- Carries the power electronics of a battery truck on the outside of a steel frame plate, and takes away their heat.
- Frame plate: 297 long, 259 high. From its lower front corner, M6 threads at 20 and 277 along, 25 and 137 up. A 200 x 120 window is centred at 147 along, 95 up.
- Devices (length x width x height, ear spacing, all M4 with 4 mm thick ears): traction drive 124 x 90 x 42, 136; steering drive 96 x 70 x 34, 108; contactor 46 x 50 x 52, 58; fuse holder 56 x 26 x 30, 68.
- Heat: about 40 W from the traction drive and 10 W from the steering drive.
- A cover lies at least 70 mm outboard of the frame plate.
- Fitters must be able to change a device from outside.
- One per truck, 400 a year.

About 50 W has to leave two small cases under a closed cover, so the panel is a heat spreader first and a bracket second. I choose 8 mm aluminium 5052, which conducts far better than steel, and leave it bare. The frame plate's window lets its back give off heat to the air as well. The resulting temperature still has to be tested.

- The outline is 289 x 230 mm with one upper corner cut off, flush with the frame plate's front edge and inside the others.
- The two drives sit side by side in the lower row, where the window is. Contactor and fuse holder go above them.
- Eight M4 threads are tapped straight into the panel. An M4 x 10 screw through a 4 mm ear gets 6 mm of thread, so a device comes off from outside with no nut behind.
- Four 6.6 mm holes take the M6 screws to the frame.

One laser cut makes the blank with its four 6.6 mm holes. The eight tapping holes for M4 are 3.3 mm, too small to laser cleanly through 8 mm aluminium, so they are drilled and then tapped.

The model, in FreeCAD:

```python
"""Power panel. y runs to the rear and z up; the frame plate's lower front corner lies at y = -125, z = 133. The devices sit on the face at x = 0, and the face at x = 8 lies on the frame plate."""

import FreeCAD as App
import Part
from FreeCAD import Vector

X = Vector(1, 0, 0)
SIDES = (1, -1)
CLEAR = {3: 3.4, 4: 4.5, 5: 5.5, 6: 6.6, 8: 9, 10: 11, 12: 13.5}
POWER_PANEL_T = 8
POWER_SCREWS = [(y, z) for y in (-105, 152) for z in (158, 270)]
TRACTION_DRIVE, STEERING_DRIVE = ((72, 195), 124, 90, 42), ((-62, 200), 96, 70, 34)
CONTACTOR, FUSE = ((122, 335), 46, 50, 52), ((40, 350), 56, 26, 30)


def drill(points, diameter):
    """Holes through the panel at (y, z) points."""
    return [Part.makeCylinder(diameter / 2, POWER_PANEL_T + 1, Vector(-0.5, y, z), X) for y, z in points]


def ears(device):
    """The two screws of a device, at the ends of its base."""
    (u, v), length = device[:2]
    return [(u + side * (length / 2 + 6), v) for side in SIDES]


outline = [(-125, 138), (164, 138), (164, 335), (145, 368), (-125, 368)]
profile = Part.makePolygon([Vector(0, y, z) for y, z in outline + outline[:1]])
panel = Part.Face(profile).extrude(X * POWER_PANEL_T)
corners = [e for e in panel.Edges if e.BoundBox.XLength > POWER_PANEL_T / 2]
panel = panel.makeFillet(6, corners)

holes = drill(POWER_SCREWS, CLEAR[6])
holes += drill([hole for device in (TRACTION_DRIVE, STEERING_DRIVE, CONTACTOR, FUSE) for hole in ears(device)], 4)

result = panel.cut(holes)
Part.show(result)
```
